At each end of a robot's lower arm a 50 mm cable conduit dips into the hollow casting, and just outside that opening it must be held firmly, so that the moving loop beyond doesn't work on the cables inside. Each place has a milled seat with two M5 threads 44 mm apart. The opening is 56 mm wide and begins 11 mm from the line through the threads. Beyond it the conduit runs straight away from the threads, with its axis 25 mm below the level of the seat, and is to be held from 67 to 121 mm from that line. The loop pulls with up to 50 N in any direction. With two places per robot, 600 are needed a year.

The conduit's top lies level with the seat, so a flat plate screwed to the seat rests on it directly, and no bend is needed. The plate is laser-cut from 4.76 mm S235.

It is 138 mm long and bridges the opening. The root is 66 mm wide for the two screws, whose 5.5 mm holes lie 9 mm from the edge. After 54 mm it narrows to 46 mm, slightly less than the conduit, so that steel ties go round both and draw the conduit up against the flat. There is room for four ties in the length that has to be held.

The worst pull is 50 N square to the plate at the last tie. Across the screw holes it gives 50 × 121 / 208 = 29 MPa, and the tip moves about 0.3 mm. All edges are deburred, since harness and ties bear on them, and the plate is powder-coated. Being symmetrical, one part serves both ends.

CAD program (OpenSCAD, mm):

```openscad
/* Cable tongue. z = 0 lies on the seat; y = 0 is the root's edge, and the plate reaches toward -y. The line through the threads is at y = -9. */

$fn = 96;

CLEAR = 5.5;  // M5
TONGUE = [66, 138];
TONGUE_T = 4.76;
TONGUE_SCREWS = 44;
TONGUE_EDGE = 9;
TONGUE_NARROW = 46;

eps = 0.01;

wide = TONGUE[0];
long = TONGUE[1];
narrow = TONGUE_NARROW;
half = [
    [wide / 2, 0, 3],
    [wide / 2, -54, 8],
    [narrow / 2, -66, 8],
    [narrow / 2, -long, 5]
];

function unit(v) = v / norm(v);
function xy(c) = [c[0], c[1]];

// Points of the arc with radius r that rounds corner p between its neighbours a and b.
function rounded(a, p, b, r) =
    let (
        u = unit(a - p),
        v = unit(b - p),
        h = acos(u * v) / 2,
        centre = p + unit(u + v) * r / sin(h),
        first = p + u * r / tan(h) - centre,
        start = atan2(first[1], first[0]),
        sweep = sign(v[0] * u[1] - v[1] * u[0]) * (180 - 2 * h),
        steps = ceil(abs(sweep) * $fn / 360)
    )
    [for (i = [0 : steps])
        let (t = start + sweep * i / steps)
        centre + r * [cos(t), sin(t)]];

// A face through corners [u, v, radius].
module outline(corners) {
    n = len(corners);
    polygon([
        for (i = [0 : n - 1])
            each rounded(
                xy(corners[(i + n - 1) % n]),
                xy(corners[i]),
                xy(corners[(i + 1) % n]),
                corners[i][2]
            )
    ]);
}

module tongue_screws() {
    for (side = [-1, 1])
        translate([side * TONGUE_SCREWS / 2, -TONGUE_EDGE, 0])
            children();
}

difference() {
    linear_extrude(TONGUE_T)
        outline(concat(
            half,
            [for (i = [len(half) - 1 : -1 : 0]) [-half[i][0], half[i][1], half[i][2]]]
        ));

    tongue_screws()
        translate([0, 0, -eps])
            cylinder(d = CLEAR, h = TONGUE_T + 2 * eps);
}
```
